Datum: foot pin axis; z runs up the rod.

- Housing of the oil damper in a child's prosthetic knee; 1,000 a year.
- Foot: 4 mm pin in a rib 7.6 mm wide; bushes 5.5 mm outside, 4 mm long.
- Piston: 10.98 mm across, 3.5 mm long; its lower face travels from z = 28.8 to 18.9. It has no seal.
- Rod guide: M12x0.5, its flange seated at z = 37.1. Above it, a sprung plunger needs a 13 mm bore.
- Two 5 mm throttles enter from opposite sides at z = 14.7. Each is kept by a 2.5x10 pin that meets the oil.
- A refill valve has a 3.5 mm seat.
- Extension valve: a sprung ball between the throttles.
- Dials: 8.2 mm across, one on each throttle's outer end.
- Valve plate: 11.35 mm across, under the rod guide; it shuts on a step at z = 33.
- Filling screw: M4x5 on an 8x1 mm sealing ring, from behind at z = 14.7.
- Cap: 14.4 mm bore, pressed on to the neck round the plunger's bore.
- Early flexion must be nearly free.
- Pressure: 100 bar below the piston; up to 240 bar above it, in the cold.
- Room: walls 21.5 mm apart below z = 4, 26 mm up to z = 12, 31 mm above.

With this many passages under pressure, every joint is a possible leak, so the body is one piece. I mill it from 303 stainless, which drills well and doesn't rust.

It is 24 mm wide. The piston seals by its fit alone, so the 11 mm cylinder is honed to H5, with a run-out groove at its floor. A bypass groove at z = 25 frees early flexion. Two drilled risers link the throttles to the upper chamber and the plunger's bore, and a pod on the front holds the refill valve.

Beside the guide's thread the outer wall is only 1.3 mm. At 240 bar it sees 24 × 12 / (2 × 1.3) = 111 MPa.

The keeper pins' holes are blind, with 2.6 mm of metal left in front, so only their rear mouths need plugging. The foot is forked round the rib.

CAD program (CadQuery, mm):

```python
"""Damper body."""

from math import asin, atan2, cos, hypot, radians, sin, sqrt, tan
import cadquery as cq

EDGE = 0.8  # chamfer along the lower edges of the side faces
LEAD_IN = 0.3
INSIDE_R = 3.1  # inside corners of the side profiles
PRESS, TURNED_PRESS = 0.03, 0.04  # interference of a ground and of a turned piece
PIN_BUSH_D = 5.5
BODY_X, BODY_Y, BODY_FLAT, BODY_FACET, BODY_BOTTOM, BODY_TOP = 8.5, 12, 5, 7.5, 8.5, 33.2
LUG_R, LUG_OUT, LUG_IN, LUG_BRIDGE, LUG_BLEND = 5.2, 8.5, 4, 5.3, 2
DIAL_Z = 14.7
DIAL_SEAT_D, FIELD_W, FIELD_TOP, FIELD_DEPTH, INDEX_Z = 8.8, 8.2, 27, 0.4, (20, 21.2)
TICK_R, TICK_DEPTH = 0.5, 0.12
BORE_D = 11
BORE_FLOOR = 17.9
BORE_TOP = 33
RUN_OUT_D, RUN_OUT_H = 11.8, 1  # groove for the hone at the cylinder's floor, below the piston's travel
SEAT_LEAD = 0.15
SEAL_LEAD = 0.5
SEAL_LEAD_ANGLE = 30
BYPASS_Z, BYPASS_H, BYPASS_D = 25, 1, 11.8
WINDOW_D, WINDOW_H, WINDOW_OFFSET = 10, 1, 3.5  # round windows join the bores to the risers and the refill valve
VALVE_D = 5
NEST_D = 3
NEST_Y = 2.15
FEED_D = 1.5
KEEP_D, KEEP_L, KEEP_PRESS, KEEP_DROP, KEEP_Y = 2.5, 10, 0.02, 2.55, 5.5  # a pin under each throttle keeps it in and stops it at both ends
KEEP_DRILL, KEEP_PLUG_DRILL, KEEP_POINT, KEEP_UNREAMED = 2.3, 2.8, 140, 0.5  # its hole meets the oil, so it is blind, and plugged behind the pin
PORT_D, RISER_D, RISER_Y, RISER_TIP_Z, RISER_POINT = 3, 2.85, 8.7, 16.8, 118  # only the drill's point opens into the throttles' bore
PLUG_D, REFILL_PLUG_D, PLUG_SEAT = 3, 4, 3.5  # a pressed ball shuts each riser, each keeper's hole and the refill valve's bore
POD_X, POD_HALF, POD_R, POD_FOOT = 12.6, 3.2, 2, (13.6, 16.2)  # the pod on the front face holds the refill valve
REFILL_X, REFILL_SEAT_Z, REFILL_BORE = -9.4, 21.8, 3.8
BALL_D = 2.5
SEAT_D = 3.5
SEAT_BORE = 1.2
FILL_D = 4
FILL_RING_T = 1
FILL_SEAT_D = 8.2
BOSS_X, BOSS_Y, BOSS_R, BOSS_TOP, NECK_D, NECK_TOP = 7.3, 11, 4.3, 40.6, 14.4, 44.6  # under the cap
GUIDE_D = 12
GUIDE_PITCH = 0.5
GUIDE_SEAT_Z = 37.1
RESERVOIR_D = 13
RESERVOIR_PORT_Z = 37.3
CHECK_SPRING = dict(wire=0.2, outer=2.5, active_coils=5, free_length=2.9)  # the extension valve opens at 0.4 bar, the refill valve at 0.6
LEAD_SLOPE = tan(radians(SEAL_LEAD_ANGLE))
WINDOWS = [(x * WINDOW_OFFSET, y * WINDOW_OFFSET, z, height) for x, y, z, height in (
    (0, -1, BYPASS_Z, BYPASS_H), (0, -1, RESERVOIR_PORT_Z, WINDOW_H), (0, 1, BORE_TOP - WINDOW_H, WINDOW_H), (-1, 0, BYPASS_Z, BYPASS_H), (-1, 0, BORE_FLOOR, WINDOW_H))]
KEEPERS = [(side * KEEP_Y, DIAL_Z - KEEP_DROP) for side in (-1, 1)]  # y, z
FILL_X = BODY_X - FILL_RING_T
DIAL_SEAT_Y = BODY_Y - FIELD_DEPTH  # level with the field, so that the throttles' bore runs on past their seals
GUIDE_TAP_Z = BORE_TOP + 1.5 * GUIDE_PITCH
SIDES = (-1, 1)


def ball_rise(bore):
    """How far a valve ball's centre stands off the mouth of a bore that it lies in."""
    return sqrt(BALL_D**2 - bore**2) / 2


CHECK_BALL_Y = NEST_Y - ball_rise(FEED_D)
CHECK_SPRING_RISE = ball_rise(CHECK_SPRING["outer"] - 2 * CHECK_SPRING["wire"])
CHECK_SPRING_L = NEST_Y + CHECK_BALL_Y - CHECK_SPRING_RISE
REFILL_BALL_Z = REFILL_SEAT_Z - ball_rise(SEAT_BORE)
REFILL_FLOOR = REFILL_BALL_Z - CHECK_SPRING_RISE - CHECK_SPRING_L


def turned(*points):
    """Something that is round about z, from its half profile (r, z)."""
    return cq.Workplane("XZ").polyline(points).close().revolve(360, (0, 0, 0), (0, 1, 0))


def cross_bore(z, d, mouth, lead=LEAD_IN):
    """A hole through the whole width, with a lead-in at y = +-mouth."""
    r = d / 2
    half = [(0, mouth), (r + lead, mouth), (r, mouth - lead)]
    bore = turned(*half, *[(u, -v) for u, v in half[::-1]])
    return bore.rotate((0, 0, 0), (1, 0, 0), -90).translate((0, 0, z))


def drilled(d, start, tip, angle):
    """A blind hole down along z, with its drill's point."""
    point = d / 2 / tan(radians(angle / 2))
    return turned((0, start), (d / 2, start), (d / 2, tip + point), (0, tip))


def scribe(y, z0, z1):
    """An engraved upright line with round ends."""
    return (
        cq.Workplane("XZ", origin=(0, y, z0))
        .moveTo(0, -TICK_R)
        .threePointArc((TICK_R * sin(radians(45)), -TICK_R * cos(radians(45))), (TICK_R, 0))
        .lineTo(TICK_R, z1 - z0)
        .tangentArcPoint((-TICK_R, TICK_R))
        .close()
        .revolve(360, (0, 0, 0), (0, 1, 0))
    )


def damper_blank():
    bottom = -LUG_R - 1
    height = BODY_TOP - bottom
    quarter = [(BODY_X, BODY_FACET), (BODY_FLAT, BODY_Y)]
    half = [*quarter, *[(-x, y) for x, y in quarter[::-1]]]
    pod = (
        cq.Workplane("XY")
        .box(POD_X, 2 * POD_HALF, height, centered=False)
        .translate((-POD_X, -POD_HALF, bottom))
        .edges("|Z").edges("<X").fillet(POD_R)
    )
    return (
        cq.Workplane("XY", origin=(0, 0, bottom))
        .polyline([*half, *[(-x, -y) for x, y in half]]).close()
        .extrude(height)
        .edges("|Z").fillet(1.5)
        .union(pod)
    )


def foot_profile():
    """The damper body seen from the side, where it narrows to its foot."""
    x, z, (out, top) = LUG_R + INSIDE_R, BODY_BOTTOM - INSIDE_R, POD_FOOT
    way = atan2(top - z, out - x) - asin(INSIDE_R / hypot(out - x, top - z))
    end_x, end_z = x - INSIDE_R * sin(way), z + INSIDE_R * cos(way)
    return (
        cq.Workplane("XZ")
        .moveTo(-LUG_R, 0)
        .threePointArc((0, -LUG_R), (LUG_R, 0))
        .lineTo(LUG_R, z)
        .tangentArcPoint((end_x, end_z), relative=False)
        .lineTo(out, top)
        .lineTo(out, BODY_TOP)
        .lineTo(-out, BODY_TOP)
        .lineTo(-out, top)
        .lineTo(-end_x, end_z)
        .tangentArcPoint((-LUG_R, z), relative=False)
        .close()
    )


def keeper_hole():
    """A blind hole, with z = 0 at the middle of its pin. The pin stops on the end of its reamed length, and passes clear through the plug's wider seat."""
    pin, plug, drill, mouth = (KEEP_D - KEEP_PRESS) / 2, (PLUG_D - PRESS) / 2, KEEP_DRILL / 2, KEEP_PLUG_DRILL / 2
    end, point = KEEP_L / 2, 1 / tan(radians(KEEP_POINT / 2))
    floor, seat = -end - KEEP_UNREAMED, end + KEEP_UNREAMED
    return turned((0, floor - drill * point), (drill, floor), (drill, -end), (pin, -end), (pin, end - (mouth - pin) * point), (mouth, end), (mouth, seat), (plug, seat),
                  (plug, BODY_X - SEAT_LEAD), (plug + SEAT_LEAD, BODY_X), (0, BODY_X))


def make_damper_body():
    body = damper_blank().intersect(foot_profile().extrude(BODY_Y + 1, both=True))
    flank = (
        cq.Workplane("YZ")
        .moveTo(LUG_OUT, -10)
        .lineTo(BODY_Y + 1, -10)
        .lineTo(BODY_Y + 1, BODY_BOTTOM + 1 + EDGE)
        .lineTo(BODY_Y - EDGE, BODY_BOTTOM)
        .lineTo(LUG_OUT + LUG_BLEND, BODY_BOTTOM)
        .tangentArcPoint((-LUG_BLEND, -LUG_BLEND))
        .close()
        .extrude(15, both=True)
    )
    body = body.cut(flank).cut(flank.mirror("XZ"))
    body = body.cut(cq.Workplane("XY").box(30, 2 * LUG_IN, 20).translate((0, 0, LUG_BRIDGE - 10)))
    body = body.cut(cross_bore(0, PIN_BUSH_D, LUG_OUT))

    boss = (
        cq.Workplane("XY", origin=(0, 0, BODY_TOP))
        .rect(2 * BOSS_X, 2 * BOSS_Y)
        .extrude(BOSS_TOP - BODY_TOP)
        .edges("|Z").fillet(BOSS_R)
    )
    neck = cq.Workplane("XY", origin=(0, 0, BOSS_TOP)).circle((NECK_D + TURNED_PRESS) / 2).extrude(NECK_TOP - BOSS_TOP)
    body = body.union(boss).union(neck)

    # port, cylinder with its run-out and bypass groove, the valve plate's step, the guide's thread and seat, and the reservoir with a lead-in for its seal
    r, core, thread, store = BORE_D / 2, (GUIDE_D - GUIDE_PITCH) / 2, GUIDE_D / 2, RESERVOIR_D / 2
    body = body.cut(turned(
        (0, DIAL_Z), (PORT_D / 2, DIAL_Z), (PORT_D / 2, BORE_FLOOR), (RUN_OUT_D / 2, BORE_FLOOR), (RUN_OUT_D / 2, BORE_FLOOR + RUN_OUT_H),
        (r, BORE_FLOOR + RUN_OUT_H), (r, BYPASS_Z), (BYPASS_D / 2, BYPASS_Z), (BYPASS_D / 2, BYPASS_Z + BYPASS_H),
        (r, BYPASS_Z + BYPASS_H), (r, BORE_TOP), (core, BORE_TOP), (core, GUIDE_TAP_Z), (thread, GUIDE_TAP_Z), (thread, GUIDE_SEAT_Z), (store, GUIDE_SEAT_Z),
        (store, NECK_TOP - SEAL_LEAD), (store + SEAL_LEAD * LEAD_SLOPE, NECK_TOP), (0, NECK_TOP)))
    for x, y, z, height in WINDOWS:
        body = body.cut(cq.Workplane("XY", origin=(x, y, z)).circle(WINDOW_D / 2).extrude(height))
    for side in SIDES:
        body = body.cut(drilled(RISER_D, BOSS_TOP, RISER_TIP_Z, RISER_POINT).translate((0, side * RISER_Y, 0)))
        body = body.cut(cq.Workplane("XY", origin=(0, side * RISER_Y, BOSS_TOP)).circle((PLUG_D - PRESS) / 2).extrude(-PLUG_SEAT))

    # the refill valve's bore: nest for spring and ball, the seat's fit, and the plug's
    nest, seat, bore, plug, below = NEST_D / 2, SEAT_D / 2, REFILL_BORE / 2, (REFILL_PLUG_D - PRESS) / 2, BODY_TOP - PLUG_SEAT
    refill = turned((0, REFILL_FLOOR), (nest, REFILL_FLOOR), (nest, REFILL_SEAT_Z), (seat, REFILL_SEAT_Z), (seat, BYPASS_Z), (bore, BYPASS_Z), (bore, below),
                    (plug, below), (plug, BODY_TOP), (0, BODY_TOP))
    body = body.cut(refill.translate((REFILL_X, 0, 0)))

    # the throttles' bore, their keepers' holes, the filling hole, and on each side a dial seat and the sunk field with its index line
    body = body.cut(cross_bore(DIAL_Z, VALVE_D, DIAL_SEAT_Y))
    for y, z in KEEPERS:
        body = body.cut(keeper_hole().rotate((0, 0, 0), (0, 1, 0), 90).translate((0, y, z)))
    filling = cq.Workplane("YZ", origin=(FILL_X, 0, DIAL_Z))
    body = body.cut(filling.circle(FILL_D / 2).extrude(-FILL_X))
    body = body.cut(cq.Workplane("YZ", origin=(FILL_X, 0, DIAL_Z)).circle(FILL_SEAT_D / 2).extrude(2 * FILL_RING_T))
    field_l = FIELD_TOP - FIELD_W / 2 - DIAL_Z  # between the centres of its round ends
    for side in SIDES:
        dial_seat = cq.Workplane("XZ", origin=(0, side * BODY_Y, DIAL_Z)).circle(DIAL_SEAT_D / 2).extrude(FIELD_DEPTH, both=True)
        field = (
            cq.Workplane("XZ", origin=(0, side * BODY_Y, DIAL_Z + field_l / 2))
            .slot2D(field_l + FIELD_W, FIELD_W, 90)
            .extrude(FIELD_DEPTH, both=True)
        )
        body = body.cut(dial_seat).cut(field)
        body = body.cut(scribe(side * (BODY_Y - FIELD_DEPTH - TICK_DEPTH + TICK_R), *INDEX_Z))
    return body


result = make_damper_body()
```
